Fuses and main switches in a drone's hub are reached through a round opening underneath. It needs a lid. Positions are from the opening's centre.
- The opening is 196 mm across, in a flat plate. Four M3 threads stand round it at radius 105 mm, on the diagonals.
- Other nuts on the same face come in to radius 118 mm.
- A status lamp, 24 x 34 x 10 mm, hangs under the lid at (76, 20), visible from the ground. Its 2.5 mm lead comes from inside and has an 8 x 6 mm plug.
- Live 44 V terminals lie above the lid.
- It carries only itself and the lamp, and comes off at each inspection.
- 15 a year.

A lid under live terminals should insulate, so I choose phenolic laminate. It carries almost nothing, and 2 mm is enough. Routing suits a flat disc in small numbers.

The disc is 222 mm across. It overlaps the opening by 13 mm all round, and its edge stays 7 mm short of the nearest nuts. Four 3.4 mm holes at radius 105 mm match the threads and keep 4.3 mm of material to the rim.

The lamp needs no holes of its own: foam tape holds it to the flat underside. Its lead comes through an 18 mm hole at (72, -30), just beside the lamp. A rubber grommet there leaves a 15 mm bore, which the plug passes. So the lead can be unplugged and drawn out when the lamp is changed.

The model, in CadQuery:

```python
"""Hatch cover. Comes off to reach the fuse block and the main switches, with their terminals and fuses"""

import math
import cadquery as cq


def sin(degrees):
    return math.sin(math.radians(degrees))


def cos(degrees):
    return math.cos(math.radians(degrees))


def polar(radius, degrees, across=0):
    """The point at that radius and angle, shifted anticlockwise across the ray."""
    return (radius * cos(degrees) - across * sin(degrees), radius * sin(degrees) + across * cos(degrees))


M3_CLEAR = 3.4
THIN = 2
ARMS = 8
ARM_STEP = 360 / ARMS
ARM_ANGLES = [270 - ARM_STEP * k for k in range(ARMS)]  # clockwise from the nose
HATCH_COVER_R = 111
HATCH_SCREW_R = 105
HATCH_SCREWS = [polar(HATCH_SCREW_R, a) for a in ARM_ANGLES[1::2]]
GROMMET_HOLE = 18
HATCH_GROMMET = (72, -30)

result = (
    cq.Workplane("XY")
    .circle(HATCH_COVER_R)
    .pushPoints(HATCH_SCREWS)
    .circle(M3_CLEAR / 2)
    .pushPoints([HATCH_GROMMET])
    .circle(GROMMET_HOLE / 2)
    .extrude(THIN)
)
```
